- Carries the propeller of a toy quadcopter and the gear that turns it.
- Datum: top face of the upper bearing; heights upward.
- Two oiled bronze bushes, bore 2.04 mm, between 0 and −10.4 mm.
- Plastic gear: bore 2.17 mm, pressed on from 0.1 to 4.1 mm; it must not slip.
- Propeller hub: bore 2.26 mm, from 6.5 to 13.3 mm, slipped on and held by a 1.2 mm screw across the shaft at 10.1 mm.
- A DIN 6799 clip, size 1.5, under the lower bush takes the lift, about 0.8 N.
- Torque 8.8 mN m at up to 6,900 rpm.
- In a crash: 15 N sideways at the blades, 17 mm up.
- 400,000 a year.

A crash sets the material. At the upper bush, 15 N × 17 mm on a 2 mm section gives 255 / 0.785 = 325 MPa. Annealed stainless steel yields near there, and a bent shaft shakes the whole aircraft. Hardened 420 has several times that strength, and a hard journal also wears slowly in bronze.

The shaft is 25.2 mm long, cut from drawn wire and necked in a header, which suits the quantity better than turning. From the gear upward it stays 2.2 mm thick, knurled under the gear for a press fit of 0.03 mm. The same diameter leaves the propeller hub 0.06 mm of play. The running length is ground to 2.0 mm after hardening.

A 1.25 mm hole crosses the shaft for the hub's screw and leaves just under 0.5 mm on each side, so it is the other weak place. The clip's groove is rolled near the lower end.

The part in FreeCAD (millimetres):

```python
"""Rotor shaft. Hardened, ground where it runs, knurled under the gear, and drilled across for the hub's screw.
The brief's datum, the top face of the upper bush, is at z = 29.9 here; up is +z."""

import FreeCAD as App
import Part
from FreeCAD import Vector

TINY = (1.2, 0.95, 1.25, 2.5)
SHAFT_D = 2
KNURL_D = 2.2
END_D = 1.85
SHAFT_Z = (18, 43.2)
CLIP_Z, GROOVE = 19, (1.5, 0.45)  # for DIN 6799 1.5
GEAR_HUB_Z = (30, 34)
STEM_D = 5.6
HUB_SCREW_AT = (2.2, 0, 40)


def turned(profile):
    """A body of revolution about z, from (radius, height) corners."""
    points = [Vector(x, 0, z) for x, z in profile]
    face = Part.Face(Part.makePolygon(points + points[:1]))
    return face.revolve(Vector(0, 0, 0), Vector(0, 0, 1), 360)


def shaft_profile():
    """The rotor shaft."""
    e, r, k, (z0, z1), g = END_D / 2, SHAFT_D / 2, KNURL_D / 2, SHAFT_Z, CLIP_Z + 0.4
    groove = [(e, g - GROOVE[1]), (GROOVE[0] / 2, g - GROOVE[1]), (GROOVE[0] / 2, g), (e, g)]
    middle = [*groove, (e, g + 0.1), (r, g + 0.2), (r, GEAR_HUB_Z[0]), (k, GEAR_HUB_Z[0])]
    return [(0, z0), (e - 0.25, z0), (e, z0 + 0.3), *middle, (k, z1 - 0.3), (k - 0.25, z1), (0, z1)]


shaft = turned(shaft_profile())  # the knurl is drawn smooth
hub_screw = Part.makeCylinder(TINY[2] / 2, STEM_D, Vector(*HUB_SCREW_AT), Vector(-1, 0, 0))
shaft = shaft.cut(hub_screw)

result = shaft
Part.show(result)
```
